- Rear half of an air piston in a 25 mm bore; it closes in a ring magnet and passes the nut's clamping force.
- Datum: the piston's floor, which it bears on; distances run rearward.
- Piston: cup 20.3 across, rim at 2.1.
- Magnet 20 x 14 x 2, brittle; it must carry no clamping load. A wear band, 2 wide, sits outside the cup and must be kept on.
- Rod journal 6.97. An M6 nut, 10 across flats, bears at 5.2.
- Cushion ring: 17 across, 2.25 thick, bore 10.8 over a 0.9 lip, then 12.2; landing face at 5.85.
- It lands in a recess 20.4 across and 2 deep, with a 13 mm hole inside. Metal may meet only after 0.85 of give.
- A pull of about 900 N as the tool stops, on top of a nut tightened to 2.5 N m.
- 5,000 a year, greased, indoors.

The magnet must be held but not squeezed. A hub 13.7 across passes through its 14 mm hole and is 2.2 long, so the magnet keeps 0.2 of free length. The nut's force, about 2.5 / (0.2 × 0.006) = 2,100 N, and the 900 N pull press hardest under the nut, whose bearing face may be only 8.9 across: 3,000 / 24 mm² = 125 MPa. That is under half the yield of 6061-T6.

It is a plain round piece, turned from bar, with its bore reamed to fit the journal. A thin anodic coat follows.

The flange is 24.6 across, clear of the bore, and 0.8 thick. It stands 0.1 off the piston's rim and closes in both magnet and wear band.

Behind it, a 17.4 seat, 0.6 high, carries the cushion. An 11 mm neck and an 11.8 bead let the ring snap on without glue. The seat's height gives the cushion its 0.85 before the flange meets metal.

CAD program (FreeCAD, mm):

```python
"""Magnet retainer. The face that bears on the piston is z = 0."""

import FreeCAD as App
import Part
from FreeCAD import Vector

EDGE = 0.3
PISTON_D = 24.6
LAND = 0.8  # the flange's thickness
MAGNET_BORE = 14
MAGNET_THICK = 2
MAGNET_PLAY = 0.3  # on its diameters
MAGNET_HUB_D, MAGNET_HUB_LENGTH = MAGNET_BORE - MAGNET_PLAY, MAGNET_THICK + 0.2  # the nut clamps through this hub
SEAT_D, SEAT_HEIGHT = 17.4, 0.6  # raises a cushion, so that it can give 0.85 before metal meets
NECK_D, NECK_WIDTH = 11, 1  # a cushion snaps into it
BEAD_D, HUB_LENGTH = 11.8, 1.6
RETAINER_RIM = MAGNET_HUB_LENGTH + LAND
RETAINER_SEAT = RETAINER_RIM + SEAT_HEIGHT
RETAINER_LENGTH = RETAINER_SEAT + HUB_LENGTH
JOURNAL_NOMINAL = 7  # the piston's seat


def half_section(*points):
    """A turned shape's half section from (radius, z) corners."""
    corners = [Vector(x, 0, z) for x, z in points]
    return Part.Face(Part.makePolygon(corners + corners[:1]))


def rims(part, z, *diameters):
    """The full circles of those diameters at height z."""
    circles = [e for e in part.Edges if isinstance(e.Curve, Part.Circle) and abs(e.Curve.Center.z - z) < 0.01]
    return [e for e in circles if e.isClosed() and any(abs(2 * e.Curve.Radius - d) < 0.01 for d in diameters)]


def cushion_hub(z):
    """Corners of the seat, neck and bead that carry a cushion on a face at z, and of the bore's end."""
    seat, bead, end = z + SEAT_HEIGHT, z + SEAT_HEIGHT + NECK_WIDTH, z + SEAT_HEIGHT + HUB_LENGTH
    return [(SEAT_D / 2, z), (SEAT_D / 2, seat), (NECK_D / 2, seat), (NECK_D / 2, bead), (BEAD_D / 2, bead), (BEAD_D / 2, end), (JOURNAL_NOMINAL / 2, end)]


r = PISTON_D / 2
retainer = half_section(
    (JOURNAL_NOMINAL / 2, 0), (MAGNET_HUB_D / 2, 0), (MAGNET_HUB_D / 2, MAGNET_HUB_LENGTH), (r, MAGNET_HUB_LENGTH),
    (r, RETAINER_RIM), *cushion_hub(RETAINER_RIM)).revolve(Vector(0, 0, 0), Vector(0, 0, 1), 360)
retainer = retainer.makeChamfer(
    EDGE, rims(retainer, 0, JOURNAL_NOMINAL, MAGNET_HUB_D) + rims(retainer, RETAINER_RIM, PISTON_D) + rims(retainer, RETAINER_LENGTH, BEAD_D))

result = retainer
Part.show(result)
```
